Two constant-force springs offset the weight on a wafer lift in a vacuum chamber, and the coil of each needs a fixed post to turn on. The coil is wound from thin steel strip, 7 mm wide, to 11.06 mm inside and 11.9 mm outside; it stands with its axis upright on an aluminium plate 9.5 mm thick, pays out 10 mm of strip sideways with a pull of 0.6 N, 4 mm above the plate, and must not climb off. Parts of a turning chuck pass 15 mm above the plate, no common grease is allowed, the bake is at 80 °C, and 40 posts are needed a year.

The coil needs a smooth round drum and something above it that keeps it down. Both are turned in one piece from 304, which needs no coating in the vacuum.

The drum is 11 mm across, so the 11.06 mm coil turns on it with little play. A lid 12.5 mm across and 1 mm thick covers the coil's 11.9 mm. Between plate and lid there are 7.5 mm for the 7 mm strip, so it is guided without being pinched.

The spring's pull tips the post with only 0.6 x 4 = 2.4 N·mm, so one M3 screw through the middle is enough. Its head is countersunk flush with the lid, and the whole post ends 8.5 mm above the plate, well below the chuck's parts. The coil is set on the plate first, and the post is then put through it from above.

CAD program (OpenSCAD, mm):

```openscad
// Post.

$fn = 96;

M = 3;
CLEAR = 3.4;
SINK = 2.24;
POST_D = 12.5;
POST_H = 8.5;
DRUM_D = 11;
POST_LID = 1;
eps = 0.01;

// Both cutters go down from z = 0.
module bore(d, depth) {
    translate([0, 0, -depth - eps])
        cylinder(d = d, h = depth + 2 * eps);
}

module countersunk(m, depth) {
    r = SINK * m / 2;
    translate([0, 0, -r])
        cylinder(r1 = 0, r2 = r + eps, h = r + eps);
    bore(CLEAR, depth);
}

module post() {
    difference() {
        union() {
            cylinder(d = DRUM_D, h = POST_H);
            translate([0, 0, POST_H - POST_LID])
                cylinder(d = POST_D, h = POST_LID);
        }
        translate([0, 0, POST_H])
            countersunk(M, POST_H);
    }
}

post();
```
